Under the tray of a vial mixer, a holder joins the tray to the ball bearing that drives it round a circle of 1.8 mm radius, with up to 540 N turning at 2,400 rpm, and keeps fingers off the counterweight below. Depths are from the tray's underside, on the bearing's axis: the sealed bearing, 35 mm across and 10 mm wide, lies against the tray round a 26 mm hole; M4 screws come down through the tray on a 31 mm square; four spare 4.5 mm holes, 29 mm out, need backing. The counterweight turns on the same axis with a radius of 44.5 mm, from 4.5 to 18.5 mm down, with a pocket 55 mm across, round a 26 mm hub and open at the top to 13.5 mm down, and the fixed deck is 23 mm down; 1,000 a year, exposed to spills and ethanol.

Everything fixed to the tray adds to the shaking force, so the holder is aluminium, about 0.1 kg. Steel would add 0.18 kg, and 0.18 x 0.0018 x 251² = 20 N. It is turned from bar, so seat and skirt share one axis.

The load turns relative to the bearing's outer ring and would make a loose ring creep. The seat is therefore 34.98 mm, a press fit. A 1.5 mm lip with a 31 mm bore holds the ring from below, clear of the inner ring, and the tray closes it from above.

The boss is 52 mm across and 11.5 mm deep. It hangs in the counterweight's pocket with 1.5 mm free at the side and 2 mm below, and gives the four M4 threads their length.

A 2.5 mm web backs the tray's spare holes. From it a skirt of 93 mm bore and 2 mm wall runs 2 mm outside the counterweight, down to its underside. That leaves 4.5 mm above the deck, too little for a finger.

The model, in OpenSCAD:

```openscad
// Bearing holder. Its web backs the tray's floor and spare holes; its skirt keeps fingers from the counterweight.

$fn = 180;

FOOT_H = 10;
BASE_T = 12;
BASE_Z = FOOT_H + BASE_T;
HEIGHT = 87;
SHEET = 2;
DECK_Z = BASE_Z + HEIGHT;
NOSE_Z = DECK_Z - SHEET;
SHAFT_STEP = 6.5;
BEARING_D = 35;
BEARING_W = 10;
SEAT_FIT = 0.02;
TRAY_Z = DECK_Z + 23;
WEIGHT_Z = NOSE_Z + SHAFT_STEP;
HOLDER_D = 52;
HOLDER_LIP = 1.5;
HOLDER_BORE = 31;
HOLDER_PITCH = 31;
SKIRT_D = 97;
SKIRT_BORE = 93;
SKIRT_WEB = 2.5;
SKIRT_DEPTH = TRAY_Z - WEIGHT_Z;
HOLDER_SCREWS = [for (x = [-1, 1], y = [-1, 1]) [x * HOLDER_PITCH / 2, y * HOLDER_PITCH / 2]];
SCREW_R = 2;
CHAMFER = 0.5;
eps = 0.01;

module holder_profile() {
    seat_r = (BEARING_D - SEAT_FIT) / 2;
    holder_h = BEARING_W + HOLDER_LIP;

    polygon([
        // bearing seat and lip
        [seat_r + CHAMFER, 0],
        [seat_r, -CHAMFER],
        [seat_r, -BEARING_W],
        [HOLDER_BORE / 2, -BEARING_W],
        [HOLDER_BORE / 2, -holder_h],
        [HOLDER_D / 2, -holder_h],
        // web and skirt
        [HOLDER_D / 2, -SKIRT_WEB],
        [SKIRT_BORE / 2, -SKIRT_WEB],
        [SKIRT_BORE / 2, -SKIRT_DEPTH],
        [SKIRT_D / 2, -SKIRT_DEPTH],
        [SKIRT_D / 2, -CHAMFER],
        [SKIRT_D / 2 - CHAMFER, 0]
    ]);
}

module holder() {
    difference() {
        rotate_extrude() holder_profile();
        for (p = HOLDER_SCREWS)
            translate([p[0], p[1], -SKIRT_DEPTH])
                cylinder(r = SCREW_R, h = SKIRT_DEPTH + eps);
    }
}

holder();
```
